Please design the seal under the cap where a motor's power lead enters. The cap sits on a flat of the housing. Take the middle of its front edge as zero, y to the rear.

The cap's half width is 11 at y = 0, 15 from 7 to 23, and 12 from 33 to its end at 56. Its wall is 2 mm. Screws at (±11, 11) and (±8, 52) each have a 5.3 mm collar that holds the cap 1.2 mm off the housing. Two plugs go down through windows in the housing: 17.5 x 9.5 centred at y = 30.3, and 8 x 8.5 centred at 47.3. Between them, at (-5.5, 38.5), an earth lug of 5.5 mm is screwed to bare metal. A rubber cable bush stands on the seal at the front edge. IP65, oil mist, 20,000 a year.

The earth lug needs bare metal between the two windows, so separate holes would leave thin bridges of rubber that could creep under it. One opening takes both plugs and the lug: 18 mm wide from y = 25 to 43, then 8 mm wide to 51.6.

The sheet is 1.5 mm NBR, die-cut. With the collars at 1.2 mm it is squeezed by 20%. The outside follows the cap's edge. Beside the wide part of the opening at least 3 mm of rubber is left, more than the cap's 2 mm wall.

The front stays whole from the edge to y = 25, apart from two screw holes, so that the cable bush has rubber to press on. The four holes are 5.4 mm, just over the collars, and hold the gasket in place while the cap goes on. The weak places are at these holes, where only 1.3 mm is left to the edge.

The part in CadQuery (millimetres):

```python
"""Power gasket."""

import cadquery as cq

PHASE_WINDOW, PHASE_WINDOW_AT, BRAKE_WINDOW, BRAKE_WINDOW_AT, WINDOW_R = (17.5, 9.5), 108.3, (8, 8.5), 125.3, 2.5  # the lead's two plugs go down through these
EARTH_SCREW = (5.5, 116.5)  # its x runs the other way from the brief's; its y, like each _AT, is from the motor's flange face
GASKET_T = 1.5
POWER_STOP_D = 5.3
POWER_CAP_AT = 78
POWER_PLAN = [(11, 0), (15, 7), (15, 23), (12, 33), (12, 56)]  # half width, distance from the nose
POWER_SCREWS = [(11, 11), (-11, 11), (8, 52), (-8, 52)]


def power_gasket():
    gasket = (
        cq.Workplane("XY")
        .polyline(POWER_PLAN + [(-x, y) for x, y in reversed(POWER_PLAN)])
        .close()
        .pushPoints(POWER_SCREWS)
        .circle(POWER_STOP_D / 2 + 0.05)
        .extrude(GASKET_T)
    )
    start = PHASE_WINDOW_AT - PHASE_WINDOW[1] / 2 - 0.5
    # one opening round both plugs and the earth lug
    for wide, end in ((PHASE_WINDOW[0] + 0.5, EARTH_SCREW[1] + 4.5), (BRAKE_WINDOW[0], BRAKE_WINDOW_AT + BRAKE_WINDOW[1] / 2)):
        window = (
            cq.Workplane("XY", origin=(0, start - POWER_CAP_AT, 0))
            .box(wide, end - start, GASKET_T, centered=(True, False, False))
            .edges("|Z")
            .fillet(WINDOW_R)
        )
        gasket = gasket.cut(window)
    return gasket


result = power_gasket()
```
